Drivers should notice a low delivery robot by a coloured marker high on its flag pole, and this part is that marker, out in sun, rain and wind all year. It hangs on an upright 3 mm steel rod, between two lugs 181 mm apart; the rod stands 19 mm from the axis of a lamp whose widest part has a radius of 15.6 mm. It must not foul the lamp, fray or come off the rod, and 200 are needed a year.

The marker should be large to the eye but light in the wind, so it is a triangle of yellow coated polyester, 0.5 mm thick. The coating keeps out the rain, and cutting by laser melts the edges shut, so they need no hem against fraying. The coating must be polyurethane and not the common PVC, which gives off poisonous, corrosive hydrogen chloride under a laser.

The hoist is 179 mm high, which leaves 1 mm to each lug. The cloth reaches about 169 mm from the rod to a tip rounded to 10 mm, because a sharp tip would whip itself to threads.

Along the hoist the cloth is turned back round the rod into a sleeve and stitched down by a 6 mm lap. The first 14 mm of the flag keep their full height, so the lap lies on a straight band. The sleeve's outer radius is about 2 mm, which fits in the 3.4 mm between the rod's axis and the lamp. With the lugs above and below, it cannot slide off.

CAD program (build123d, mm):

```python
"""Pennant."""

import math
from collections import namedtuple
from build123d import *

PENNANT_Z = (1145, 1324)
PENNANT_FLY = 170
PENNANT_TIP_R = 10
PENNANT_T = 0.5
STAFF_D = 3
SLEEVE_LEAN, SLEEVE_LAP, HOIST_BAND = 30, 6, 14


def outline(corners, plane=Plane.XY):
    """A polygon; a third number rounds that corner."""
    with BuildSketch() as shape:
        with BuildLine():
            Polyline([c[:2] for c in corners], close=True)
        make_face()
        for c in corners:
            if len(c) > 2:
                fillet(shape.vertices().sort_by_distance((*c[:2], 0))[0], c[2])
    return plane * shape.sketch


def rounded(size, radius, at=(0, 0), plane=Plane.XY, grow=0):
    """A rectangle with round corners; with a radius of half its width, a slot or a circle."""
    w, h, r = size[0] + 2 * grow, size[1] + 2 * grow, radius + grow
    with BuildSketch(plane) as shape:
        with Locations(at):
            if w == h == 2 * r:
                Circle(r)
            elif min(w, h) == 2 * r:
                SlotOverall(max(w, h), 2 * r, rotation=90 * (h > w))
            else:
                RectangleRounded(w, h, r)
    return shape.sketch


def disc(d, at=(0, 0), plane=Plane.XY, grow=0):
    return rounded((d, d), d / 2, at, plane, grow)


SLEEVE_R = STAFF_D / 2 + 0.05


def pennant_blank():
    """Coated cloth. x runs out from the staff, y is up; the hoist is turned round the staff and stitched down."""
    hoist, lean, tuck_r = PENNANT_Z[1] - PENNANT_Z[0], math.radians(SLEEVE_LEAN), 4 * PENNANT_T
    run = (SLEEVE_R * (1 + math.cos(lean)) - (tuck_r + PENNANT_T) * (1 - math.cos(lean)) - 0.05) / math.sin(lean)
    cloth = outline([(0, -hoist / 2), (HOIST_BAND, -hoist / 2), (PENNANT_FLY + PENNANT_TIP_R, 0, PENNANT_TIP_R), (HOIST_BAND, hoist / 2), (0, hoist / 2)])
    lap = Flange((0, run), 90, hoist, -SLEEVE_LEAN, leaf(hoist, SLEEVE_LAP, radius=0), radius=tuck_r)
    return Blank(cloth, [Flange((0, 0), 180, hoist, 180 + SLEEVE_LEAN, leaf(hoist, run, radius=0), [lap], SLEEVE_R)], PENNANT_T)


Flange = namedtuple("Flange", "at out width angle sketch flanges radius", defaults=[(), None])
Blank = namedtuple("Blank", "sketch flanges thickness")


def bend_start(flange):
    return Pos(*flange.at) * Rot(0, 0, flange.out - 90)


def bend_axis_z(flange, thickness):
    """The inside radius is one thickness, unless the flange is rolled to a radius of its own."""
    radius = flange.radius or thickness
    return radius + thickness if flange.angle > 0 else -radius


def flange_place(flange, thickness):
    z = bend_axis_z(flange, thickness)
    return bend_start(flange) * Pos(0, 0, z) * Rot(flange.angle, 0, 0) * Pos(0, 0, -z)


def folded(blank):
    t = blank.thickness
    with BuildPart() as part:
        extrude(blank.sketch, amount=t, dir=(0, 0, 1))
        for flange in blank.flanges:
            edge = outline([(-flange.width / 2, 0), (flange.width / 2, 0), (flange.width / 2, t), (-flange.width / 2, t)], Plane.XZ).face()
            hinge = Axis((0, 0, bend_axis_z(flange, t)), (math.copysign(1, flange.angle), 0, 0))
            add([bend_start(flange) * Solid.revolve(edge, abs(flange.angle), hinge), flange_place(flange, t) * folded(Blank(flange.sketch, flange.flanges, t))])
    return part.part


def leaf(width, length, holes=(), radius=4):
    """A flange's sketch: round outer corners, holes as (x, y, diameter)."""
    with BuildSketch() as shape:
        add(outline([(-width / 2, 0), (width / 2, 0), (width / 2, length, radius), (-width / 2, length, radius)]) if radius else outline([(-width / 2, 0), (width / 2, 0), (width / 2, length), (-width / 2, length)]))
        for x, y, d in holes:
            add(disc(d, (x, y)), mode=Mode.SUBTRACT)
    return shape.sketch


blank = pennant_blank()

t = blank.thickness
with BuildPart() as part:
    extrude(blank.sketch, amount=t, dir=(0, 0, 1))
    for flange in blank.flanges:
        edge = outline([(-flange.width / 2, 0), (flange.width / 2, 0), (flange.width / 2, t), (-flange.width / 2, t)], Plane.XZ).face()
        hinge = Axis((0, 0, bend_axis_z(flange, t)), (math.copysign(1, flange.angle), 0, 0))
        add([bend_start(flange) * Solid.revolve(edge, abs(flange.angle), hinge), flange_place(flange, t) * folded(Blank(flange.sketch, flange.flanges, t))])

result = part.part
```
